- Guides the top of a dial indicator's plunger and stops it at the end of its upward stroke.
- Datum: a flat on the outside of the aluminium case, square to the plunger's axis. A 6.5 mm bore runs inward from it through a wall about 6.3 mm thick.
- Plunger: hardened steel, 3.992 mm at the top and 4.492 mm below, with a square shoulder between. The shoulder rests 11.5 mm inside the datum and must be stopped 1.0 mm inside it.
- A rubber ring, 4 mm bore and 7 mm outside, rests on the guide's outer end, 2.0 mm outside the datum.
- Play on the plunger: 0.01 mm at most, as it shows in the reading.
- Load: 50 N from the shoulder, pushing outward.
- Runs dry, in workshop dust.
- 50,000 a year.

The guide has to be close on the plunger yet tight in the case, and pressing it in could shrink the bore. So I keep the two apart. The 4 mm bearing land is 3 mm long and lies at the outer end, from 2 mm outside the flat to 1 mm inside. Under the shoulder the shank is necked to 6.3 mm for 1.5 mm, so the case doesn't squeeze the land.

The rest of the shank is 6.525 mm, 0.025 mm tight, with a tapered lead. At 20 MPa and friction of 0.1 its 4.4 mm of grip holds 180 N against the 50 N.

Inside the land the bore opens to 4.7 mm. That step is the stop: it meets the plunger's shoulder on 3.3 mm², at 15 MPa.

Brass C360 turns cleanly and runs dry on hardened steel. The shank is ground and the land honed. The 7.5 mm head seats on the flat and carries the rubber ring.

The model, in FreeCAD:

```python
"""Upper guide."""

import FreeCAD as App
import Part
from FreeCAD import Vector

TIGHT = 0.025
SPINDLE_TOP = 29.5
TOP_D = 4
LAND, GUIDE_RELIEF = 3, 4.7  # it bears at its outer end only; the wider bore inside clears the plunger's thicker part
BUSH_NECK_D, BUSH_NECK_W = 6.3, 1.5  # keeps the press fit from closing the upper land
GUIDE_SEAT, GUIDE_FLAT, GUIDE_INNER, BUSH_D, BUSH_CHAMFER = 6.5, 26, 19.5, 7.5, 0.2
CUSHION_CORD = 1.5


def turned(profile):
    """A round piece from its (radius, z) outline."""
    points = [Vector(r, 0, z) for r, z in profile]
    face = Part.Face(Part.makePolygon(points + points[:1]))
    return face.revolve(Vector(0, 0, 0), Vector(0, 0, 1), 360)


def tube(d, bore, length):
    return Part.makeCylinder(d / 2, length).cut(Part.makeCylinder(bore / 2, length))


def sleeve(d, length, lead, bore):
    """Outline of a spindle guide from its inner end: a pressed shank below z = 0, and a body above."""
    shank, end = (GUIDE_SEAT + TIGHT) / 2, GUIDE_INNER - GUIDE_FLAT
    return [(GUIDE_RELIEF / 2, end), (shank - 0.2, end), (shank, end + 0.6), (shank, 0), (d / 2, 0),
            (d / 2, length - lead), (d / 2 - BUSH_CHAMFER, length), (bore / 2, length), (bore / 2, length - LAND), (GUIDE_RELIEF / 2, length - LAND)]


BUSH = sleeve(BUSH_D, SPINDLE_TOP - CUSHION_CORD - GUIDE_FLAT, BUSH_CHAMFER, TOP_D)

guide = turned(BUSH).cut(tube(BUSH_D, BUSH_NECK_D, BUSH_NECK_W).translated(Vector(0, 0, -BUSH_NECK_W))).removeSplitter()

result = guide
Part.show(result)
```
